- Top plate of the soft mount under a multicopter. A 0.55 kg camera gimbal hangs from it.
- Datum: the plate's centre.
- Above: a flat boss 45 mm across on the aircraft, with M4 tapped holes at front, rear, left and right on a 31.5 mm circle. Leads come down through a 15 mm hole in its middle.
- Eight hollow silicone dampers button into the plate at (±39.3, ±21.5) and (±21.5, ±39.3) mm. Each has a groove 7.0 mm in diameter and 2.0 mm wide, between an 11.7 mm flange above and an 8 mm neck below.
- Load: the hanging mass at 5 g in a hard landing.
- Room: 110 mm square. Outdoors, -10 to 50 °C, drizzle.
- 1,000 a year. Low mass matters.

The plate has to spread eight soft supports widely and weigh little. Flat phenolic laminate, routed to outline, does that without tooling. The dampers' grooves set its thickness at 2 mm.

Four forked arms reach the damper pairs, and round bays of 12.5 mm radius remove the material between them. The bays stop 6 mm short of the M4 holes. Each arm is 26.4 mm wide at its neck. At 5 g it carries 27 / 4 = 6.7 N, 17.3 mm further out. That gives 116 N mm on 17.6 mm³, or 6.6 MPa. The plate works hardest across its middle, through the bore and two screw holes, since the load pulls it off the boss and only the screws hold it. There half the load, 13.5 N at 30.4 mm, less one screw's 6.7 N at 15.75 mm, gives 304 N mm on 14.7 mm³, or 21 MPa. That is still low for this laminate, which bears about 100 MPa in bending.

The damper holes are 6.8 mm, so the 7 mm grooves sit tight and don't rattle. Lobes of 9.2 mm radius leave 5.8 mm round each hole and support the whole flange. The 17 mm centre bore keeps the plate's edge 1 mm back from the lead hole. The four screw holes are 4.3 mm.

Silicone alone would let the gimbal fall if the dampers tore or slipped out. So two opposite arms each get a loop of 2 mm braided nylon cord, passed round the arm and round the lower plate's arm beneath it. Each loop is tied so that the lower plate can drop 5 mm before the cord draws tight, which leaves the dampers free. Either one bears the 27 N many times over. On this plate the cord lies across the arm's neck, 25.7 mm from the centre and so 2.2 mm clear of the boss, and the fork keeps it from slipping off. Both loops together weigh under 1 g.

The part in FreeCAD (millimetres):

```python
"""Upper plate. Its origin is the middle of its underside."""

import FreeCAD as App
import Part
from FreeCAD import Vector
from math import cos, radians, sin, sqrt

PLATE_T = 2
DAMPER_LONG, DAMPER_SHORT, LOBE_R = 39.3, 21.5, 9.2
SADDLE_R, BAY_R = 13.6, 12.5
UPPER_BORE = 17
MOUNT_D = 4.3
MOUNT_PCD = 31.5
DAMPER_HOLE = 6.8


def polar(radius, angle):
    return Vector(radius * cos(radians(angle)), radius * sin(radians(angle)), 0)


def corners(x, y):
    return [Vector(x, y, 0), Vector(-x, y, 0), Vector(-x, -y, 0), Vector(x, -y, 0)]


def damper_places():
    return corners(DAMPER_LONG, DAMPER_SHORT) + corners(DAMPER_SHORT, DAMPER_LONG)


def plate_outline():
    """Four forked arms; the bays between them are round."""
    lobe = Vector(DAMPER_LONG, DAMPER_SHORT, 0)
    half_fork = (DAMPER_LONG - DAMPER_SHORT) / sqrt(2)
    saddle_at = (DAMPER_LONG + DAMPER_SHORT) / sqrt(2) + sqrt((LOBE_R + SADDLE_R) ** 2 - half_fork ** 2)
    tip = lobe + (polar(saddle_at, 45) - lobe).normalize() * LOBE_R
    bay = Vector(DAMPER_LONG - sqrt((LOBE_R + BAY_R) ** 2 - DAMPER_SHORT ** 2), 0, 0)
    root = lobe + (bay - lobe).normalize() * LOBE_R
    lobe_side = lobe + Vector(LOBE_R, 0, 0)

    def across(p):
        """The point mirrored about the diagonal of the arm."""
        return Vector(p.y, p.x, 0)

    quarter = [
        Part.Arc(Vector(root.x, -root.y, 0), bay - Vector(BAY_R, 0, 0), root).toShape(),
        Part.Arc(root, lobe_side, tip).toShape(),
        Part.Arc(tip, polar(saddle_at - SADDLE_R, 45), across(tip)).toShape(),
        Part.Arc(across(tip), across(lobe_side), across(root)).toShape(),
    ]
    edges = [e.rotated(Vector(0, 0, 0), Vector(0, 0, 1), angle)
             for angle in (0, 90, 180, 270) for e in quarter]
    return Part.Face(Part.Wire(edges))


# At assembly, a slack safety cord is tied round the necks of two opposite arms and the lower plate's arms beneath them
plate = plate_outline().extrude(Vector(0, 0, PLATE_T))
holes = [Part.makeCylinder(DAMPER_HOLE / 2, PLATE_T, p) for p in damper_places()]
holes.append(Part.makeCylinder(UPPER_BORE / 2, PLATE_T))
holes += [Part.makeCylinder(MOUNT_D / 2, PLATE_T, polar(MOUNT_PCD / 2, angle))
          for angle in (0, 90, 180, 270)]

result = plate.cut(holes)
Part.show(result)
```
